A toothed lever in a pressure gauge turns a link's 3 mm pull into a pointer's sweep. Angles run anticlockwise from the line between its arbor and the pinion.

- Pinion: 16 teeth, module 0.3, 20 degrees, profile shift +0.3, at 25.5 mm. Ratio near 9.6.
- Swing: 31.2 degrees, half to each side, ended by two 4 mm columns. They stand 20 mm from the arbor at +41.2 and -41.2 degrees.
- Arbor: a 3.06 mm knurl; no slip.
- Link: pulls at about -83 degrees on a pivot 6 mm from the arbor, on the side away from the pinion. To set the span, the pivot must move 1.8 mm in and out. It sits on a slide with two M2 screws, 5 mm apart, the second farther out.
- Pull: 0.3 N, with jolts of 11 N.
- Runs in oil; 20,000 a year.

A whole wheel of 154 teeth would be 47 mm across, and the swing uses only 13.3 of its teeth. I keep 17, so that some are spare at either end. The profile shift is -0.3, which matches the pinion's +0.3 and keeps the centre distance at 25.5 mm.

The fan's straight edges are the stops. They lie 19.9 degrees either side of its middle and meet the columns after exactly the wanted swing.

The tail points 190 degrees from the fan's middle. At mid-swing that stands within about 3 degrees of square to the link, which keeps the scale even. Its 2.2 mm slot guides both M2 screws, with room for 1.8 mm of adjustment each way. The tail is 7 mm wide, so 2.4 mm remains on each side of the slot.

The blank is stamped from 1.52 mm brass C260. The arbor's hole is drilled and reamed to 3 mm for a press fit on the knurl. The teeth are hobbed from that hole, so that they run true to it.

CAD program (CadQuery, mm):

```python
"""Sector."""

from math import acos, cos, degrees, hypot, radians, sin, tan
import cadquery as cq


def polar(radius, angle):
    return radius * cos(radians(angle)), radius * sin(radians(angle))


MODULE = 0.3
WHEEL_TEETH = 154
SECTOR_TEETH = 17
SHIFT, BACKLASH, PRESSURE_ANGLE = 0.3, 0.03, 20
FAN = 180 * SECTOR_TEETH / WHEEL_TEETH
ARBOR_D = 3
SECTOR_T, SECTOR_BOSS_R = 1.52, 4
CRANK, CRANK_W, CRANK_ANGLE, SLOT_W, SLOT_RANGE = 6, 7, 190, 2.2, 1.8  # the slot's range is 30% of the crank's radius either way; the span changes by about +43 or -23%
SLIDE_SPAN = 5


def tooth_gap(teeth, shift):
    """The gap between two involute teeth, centred on +x."""
    pitch_r = MODULE * teeth / 2
    base_r, root_r = pitch_r * cos(radians(PRESSURE_ANGLE)), pitch_r + (shift - 1.25) * MODULE

    def involute(r):
        pressure = acos(base_r / r)
        return degrees(tan(pressure) - pressure)

    half_gap = 90 / teeth + degrees((BACKLASH / 2 - shift * MODULE * tan(radians(PRESSURE_ANGLE))) / pitch_r)
    radii = root_r, pitch_r + shift * MODULE, pitch_r + (shift + 1.1) * MODULE
    angles = [half_gap + involute(r) - involute(pitch_r) for r in radii]
    root, middle, tip = [polar(r, a) for r, a in zip(radii, angles)]
    return (
        cq.Workplane("XY")
        .moveTo(root_r, 0)
        .lineTo(*root)
        .threePointArc(middle, tip)
        .lineTo(radii[-1] + MODULE, 0)
        .lineTo(tip[0], -tip[1])
        .threePointArc((middle[0], -middle[1]), (root[0], -root[1]))
        .close()
        .extrude(SECTOR_T)
    )


def sector_blank():
    """Fan toward +x, and the tail in whose slot the span slide runs."""
    near, far = CRANK - SLOT_RANGE, CRANK + SLOT_RANGE + SLIDE_SPAN
    tip_r = MODULE * (WHEEL_TEETH / 2 + 1 - SHIFT)
    fan = (
        cq.Workplane("XY")
        .lineTo(*polar(tip_r, -FAN))
        .threePointArc((tip_r, 0), polar(tip_r, FAN))
        .close()
        .extrude(SECTOR_T)
    )
    boss = cq.Workplane("XY").circle(SECTOR_BOSS_R).extrude(SECTOR_T)
    tail = (
        cq.Workplane("XY")
        .pushPoints([polar(far / 2, CRANK_ANGLE)])
        .slot2D(far + CRANK_W, CRANK_W, CRANK_ANGLE)
        .extrude(SECTOR_T)
    )
    slot = (
        cq.Workplane("XY")
        .pushPoints([polar((near + far) / 2, CRANK_ANGLE)])
        .slot2D(far - near + SLOT_W, SLOT_W, CRANK_ANGLE)
        .extrude(SECTOR_T)
    )
    arbor = cq.Workplane("XY").circle(ARBOR_D / 2).extrude(SECTOR_T)
    return (
        fan.union(boss)
        .union(tail)
        .edges("|Z")
        .filter(lambda e: abs(hypot(e.Center().x, e.Center().y) - SECTOR_BOSS_R) < 0.01)
        .fillet(2)
        .cut(slot)
        .cut(arbor)
    )


gap = tooth_gap(WHEEL_TEETH, -SHIFT).val()
gaps = (
    cq.Workplane("XY")
    .polarArray(0, -FAN, 2 * FAN, SECTOR_TEETH + 1)
    .eachpoint(lambda loc: gap.moved(loc))
)

result = sector_blank().cut(gaps)
```
